The bowl guard of a dough mixer swings on two short pins in the head's side walls. One of these parts sits on the inner end of each pin. The left one works the safety switch; both stop the open guard.

Seen from the side with the mixer's front to the right, from the pin's axis with the guard shut; lifting the guard turns the part anticlockwise:

- Pin end: 15.7 mm across with two level flats 9.8 mm apart, 3.8 mm long. A screw and an 18 mm washer clamp the part there.
- Switch: a 4 mm plunger straight above, pointing at the axis. Its tip is at 47.2 mm when free and 50.2 mm fully in. Pressing it in by 1.5 mm forces the contact open.
- The contact must open before 8 degrees of lift and stay open up to 115 degrees.
- At 115 degrees the guard must rest on the head's floor, 38 mm below the axis.
- A push of 100 N on the open guard, 386 mm from the axis, must do no harm.
- 2,000 a year.

Everything lies in one plane, so a flat plate does it: 4 mm S235, laser-cut, tumbled and zinc plated. It is as thick as the plunger is wide, and 0.2 mm thicker than the pin's flats are long, so the screw clamps the plate and not the pin.

With the guard shut, the plunger stands over an arc of 47 mm radius and is free. A ramp then rises to 50 mm within 7 degrees of lift, pressing the plunger in by 2.8 mm. The contact is forced open at about 4 degrees. The 50 mm arc covers 115 degrees, so it stays open for the whole swing.

A 14 mm wide tail with a round end reaches the floor at 115 degrees. The 100 N push puts about 720 N on each tail, 27 mm from the axis. Taken alone as a 14 x 4 mm arm, it sees just under 100 MPa in bending where it leaves the 28 mm boss.

The hole is broached to a rectangle of 16 x 10 mm that fits the pin's flats, so the cam cannot slip on the pin and leave the switch closed.

CAD program (CadQuery, mm):

```python
"""Guard cam. In the first 7 degrees of lift its ramp forces the switch's plunger in, and its arc keeps it there; open, its tail stands on the head's floor."""

from math import asin, cos, degrees, radians, sin
import cadquery as cq

WALL = 4
HEAD_Z = 620
PIVOT_Z = 662
PIVOT_D = 16
GUARD_OPEN = 115
CAM_R = 50
SWITCH_STROKE = 3


def polar(r, angle):
    return r * cos(radians(angle)), r * sin(radians(angle))


FLAT_HOLE = (PIVOT_D, 10)  # broached to fit the pin's flats

low, tail_r = CAM_R - SWITCH_STROKE, 41
tail = 180 + degrees(asin((PIVOT_Z - HEAD_Z - WALL - 7) / tail_r)) - GUARD_OPEN

cam = (
    cq.Workplane("XY")
    .moveTo(0, 0)
    .lineTo(*polar(CAM_R, 83 - GUARD_OPEN))
    .threePointArc(polar(CAM_R, 83 - GUARD_OPEN / 2), polar(CAM_R, 83))
    .lineTo(*polar(low, 89))
    .threePointArc(polar(low, (89 + tail) / 2), polar(low, tail))
    .close()
    .extrude(WALL)
)
hub = cq.Workplane("XY").circle(14).extrude(WALL)
tail_bar = (
    cq.Workplane("XY")
    .center(*polar(tail_r / 2, tail))
    .slot2D(tail_r + 14, 14, tail)
    .extrude(WALL)
)
flat_hole = cq.Workplane("XY").rect(*FLAT_HOLE).extrude(WALL)

result = cam.union(hub).union(tail_bar).cut(flat_hole)
```
